Seed and damp fertiliser can bridge in the neck of a drone's hopper. A slow stirrer must keep them moving.

- A vertical gearmotor shaft turns at 50 rpm, with 1 N m rated and 2 N m peak. It carries a cone with a 6 mm cross hole through a neck 16 mm across.
- The cross hole's axis is the datum for height. A 2.5 mm pin, 14 long, crosses it at right angles on the shaft's axis.
- The neck round the stirrer is 98 mm in bore. The funnel opens at a height of 45, and bridges form at its mouth.
- The plate with the outlet windows lies 20.5 mm below the datum.
- Granules measure up to 6 mm and must not jam against the wall.
- The piece goes in from the side, with the cone already in place. 300 a year.

A bent rod reaches the funnel's mouth with a single part and leaves the outlet open. It is 6 mm 304 stainless, which fertiliser hardly attacks, bent once and cross-drilled.

The straight tail slides through the cone and reaches 30 from the axis on the far side, so it stirs there too. The other end runs out to 36 and turns up to a height of 55, which is 10 inside the funnel. Its outer side sweeps at 39, so 10 mm stay free to the wall, more than one granule.

The bend's radius is 12, twice the rod. If the whole peak torque falls on the tip, the force is 2 / 0.036 = 56 N. Over a lever of 55 that gives about 145 MPa at the upright's foot, below the yield of 304. The 2.6 mm cross hole is weaker, so a jam at peak torque must be tested. Its pin keeps the rod from sliding out and from turning over.

The part in build123d (millimetres):

```python
"""Stirrer rod."""

import math
from build123d import *

STIR_D, STIR_REACH, STIR_TAIL, STIR_H, STIR_BEND, STIR_PIN = 6, 36, 30, 55, 12, (2.5, 14)
UP = (Align.CENTER, Align.CENTER, Align.MIN)


def sin(angle):
    return math.sin(math.radians(angle))


def cos(angle):
    return math.cos(math.radians(angle))


def polar(radius, angle):
    return (radius * cos(angle), radius * sin(angle))


def facing(point, way):
    """The place at point whose z runs along way."""
    return Plane(point, z_dir=way).location


def radial(radius, angle, z):
    """The place on a cylinder about z whose own z points outward."""
    return facing((*polar(radius, angle), z), (*polar(1, angle), 0))


def hole(d, length, *places):
    with Locations(*places):
        Cylinder(d / 2, length, align=UP, mode=Mode.SUBTRACT)


with BuildPart() as part:
    with BuildLine(Plane.XZ) as path:
        FilletPolyline((-STIR_TAIL, 0), (STIR_REACH, 0), (STIR_REACH, STIR_H), radius=STIR_BEND)
    with BuildSketch(Plane.YZ.offset(-STIR_TAIL)):
        Circle(STIR_D / 2)
    sweep(path=path.line)
    hole(STIR_PIN[0] + 0.1, 2 * STIR_D, radial(-STIR_D, 90, 0))

result = part.part
```
